Design the top of a 4.9 litre petrol tank that hangs under a sloping sheet cover on a slope mower; 300 are needed a year. The tank's body is an open steel box 250 mm wide and 136 mm long, welded on from below, whose two end walls stand 3 mm proud at each side. Measured from the middle of the box, four M6 studs point down from the cover at 137 mm to either side and 56 mm fore and aft, with flange nuts 14.2 mm across, and a filler neck with a 45 mm spigot is welded in at the centre. The full tank weighs about 6 kg and is shaken hard, and the lid must lie flat against the cover.

This lid closes the tank and also hangs it, so one flat sheet runs out past the box as a brim. I use 1.5 mm DC01, which welds tight, and laser-cut it with no folds so that it lies flat on the cover.

The sheet is 292 x 144 mm. At each side the brim is 21 mm wide: the stud hole sits 12 mm out from the box, so its flange nut clears the box's side by about 5 mm, and 9 mm of sheet remains outside the hole's centre. Fore and aft nothing is bolted, and 4 mm is enough to carry a fillet weld.

The stud holes are 6.6 mm. The neck's hole is 45.2 mm, so the spigot centres itself for welding. With shocks of five times its weight the tank pulls 300 N, or 75 N a stud.

CAD program (build123d, mm):

```python
"""Tank lid. The middle of the box is at x = 0, y = 78; the box is welded on at z = 0, and the top face lies against the cover."""

from build123d import *

CLEAR = {4: 4.5, 6: 6.6, 8: 9, 10: 11, 12: 13.5, 16: 17.5}
TANK_T = 1.5
TANK_X = 125
TANK_S = (10, 146)
TANK_BRIM = (21, 4)
TANK_BOLTS = [(side * (TANK_X + 12), s) for side in (1, -1) for s in (22, 134)]
FILLER_AT = (0, sum(TANK_S) / 2)
NECK_D = 45

with BuildPart() as lid:
    with BuildSketch():
        with Locations((0, sum(TANK_S) / 2)):
            RectangleRounded(2 * (TANK_X + TANK_BRIM[0]), TANK_S[1] - TANK_S[0] + 2 * TANK_BRIM[1], 5)
        with Locations(*TANK_BOLTS):
            Circle(CLEAR[6] / 2, mode=Mode.SUBTRACT)
        with Locations(FILLER_AT):
            Circle(NECK_D / 2 + 0.1, mode=Mode.SUBTRACT)
    extrude(amount=TANK_T)

result = lid.part
```
